Inside an air cylinder's body, this part carries the 16 mm rod's two bushes and stops the rod turning. Depths run back from the body's front face. The body offers a 28 mm bore to 58.8 mm, a 32 mm counterbore 2.5 mm deep, and two 4 mm wide side notches, 8.5 mm deep and full width out to 17.5 mm off axis. A cap with a 23.5 mm hole closes the front; a scraper sits 8 mm ahead. The bushes are 19.05 mm outside with 23 mm flanges 1.5 mm thick; the front one is 11 mm long, the rear one 6 mm. Two 6.99 mm rollers, above and below the rod at 8.1 to 12.1 mm radius, travel from 47.9 to 7.9 mm and may overrun by 1.2 mm. Each presses sideways with 198 N. The rollers' pin is locked by an M4 screw from the side. The bushes bring 172 and 102 N. Needed: 1,000 a year.

Two closed tracks, 7 mm wide, run from 3.2 to 52.6 mm back and cover the travel with its overrun. A whole ring at each end, 9.5 and 4.5 mm long, keeps the tracks from spreading and holds a bush in its 19 mm bore.

A roller meets the track over about 3 mm, so 198 N gives a contact pressure near 840 MPa. The sleeve is therefore 42CrMo4, turned and slotted, with the tracks induction hardened to 56 HRC and ground. Bore and 27.98 mm barrel are ground in one holding, which keeps the bushes true to the body.

The 31.5 mm collar stands 0.04 mm proud of the body, so the cap clamps it. Two 3.98 mm side holes, 6 mm back, take pressed dowels that fit the body's notches and carry the twist. A 6 mm hole 47.9 mm back lets a key reach the rod's set screw before the sleeve enters the body.

The part in CadQuery (millimetres):

```python
"""Guide sleeve."""

import cadquery as cq

CAP_L = 12
STROKE = 40
EDGE = 0.5  # broken edges and lead-ins
SMALL_EDGE = 0.3
PIN_FIT = 0.02  # pin holes are reamed so much under for a press, and over for a slip fit
END_PLAY = 0.2
SCRAPER_RECESS = 4
FLANGE_ROOM = 0.5  # round the sleeve's nose and collar
SCRAPER_X = CAP_L - SCRAPER_RECESS
BUSH_D, BUSH_FLANGE_D, BUSH_FLANGE_L = 19, 23, 1.5
FRONT_BUSH_L, REAR_BUSH_L = 11, 6
FRONT_BUSH_X = SCRAPER_X - END_PLAY
SLOT_W = 7
OVERRUN = 1.2  # at each end, as far as a bumper can give, so that the cross pin never takes the blow
SLOT_END = FRONT_BUSH_X - FRONT_BUSH_L - SLOT_W / 2
CROSS_PIN_X = SLOT_END - OVERRUN - STROKE
SLOT_START = CROSS_PIN_X - OVERRUN
PIN_D = 4
KEY_HOLE_D = 6
SLEEVE_D, SLEEVE_PLAY = 28, 0.02
COLLAR_SEAT_D, COLLAR_L, COLLAR_NIP = 32, 2.5, 0.04  # the collar stands proud by the nip, so the cap screws clamp the sleeve
CLOCK_PIN_X = -6
REAR_BUSH_X = SLOT_START - SLOT_W / 2 - REAR_BUSH_L
SLEEVE_FRONT, SLEEVE_REAR = FRONT_BUSH_X - BUSH_FLANGE_L, REAR_BUSH_X + BUSH_FLANGE_L


def half_section(points):
    """The face to revolve about x, from its corners (x, diameter)."""
    return cq.Workplane("XY").polyline([(x, d / 2) for x, d in points]).close()


def ring_outline(d, length, edge, x=0):
    """A plain outside (edge > 0) or bore (edge < 0) with a chamfer at each end."""
    return [(x, d - 2 * edge), (x - abs(edge), d), (x + abs(edge) - length, d), (x - length, d - 2 * edge)]


BARREL_D, COLLAR_D = SLEEVE_D - SLEEVE_PLAY, COLLAR_SEAT_D - FLANGE_ROOM
SLEEVE_OUTLINE = [
    (SLEEVE_FRONT, BUSH_FLANGE_D - 2 * SMALL_EDGE), (SLEEVE_FRONT - SMALL_EDGE, BUSH_FLANGE_D), (COLLAR_NIP, BUSH_FLANGE_D),
    (COLLAR_NIP, COLLAR_D), (-COLLAR_L, COLLAR_D), (-COLLAR_L, BARREL_D), (SLEEVE_REAR + EDGE, BARREL_D), (SLEEVE_REAR, BARREL_D - 2 * EDGE)]
SLEEVE_INSIDE = ring_outline(BUSH_D, SLEEVE_FRONT - SLEEVE_REAR, -EDGE, SLEEVE_FRONT)

# A whole ring at each end holds the tracks to their width, and carries a bush
sleeve = half_section(SLEEVE_OUTLINE + SLEEVE_INSIDE[::-1]).revolve(360, (0, 0, 0), (1, 0, 0))
slot = (
    cq.Workplane("XY")
    .center((SLOT_START + SLOT_END) / 2, 0)
    .slot2D(SLOT_END - SLOT_START + SLOT_W, SLOT_W)
    .extrude(SLEEVE_D, both=True)
)
# Holes for the clocking pins, and to reach the set screw
pin_holes = cq.Workplane("XZ").center(CLOCK_PIN_X, 0).circle((PIN_D - PIN_FIT) / 2).extrude(SLEEVE_D, both=True)
key_holes = cq.Workplane("XZ").center(CROSS_PIN_X, 0).circle(KEY_HOLE_D / 2).extrude(SLEEVE_D, both=True)

result = sleeve.cut(slot).cut(pin_holes).cut(key_holes)
```
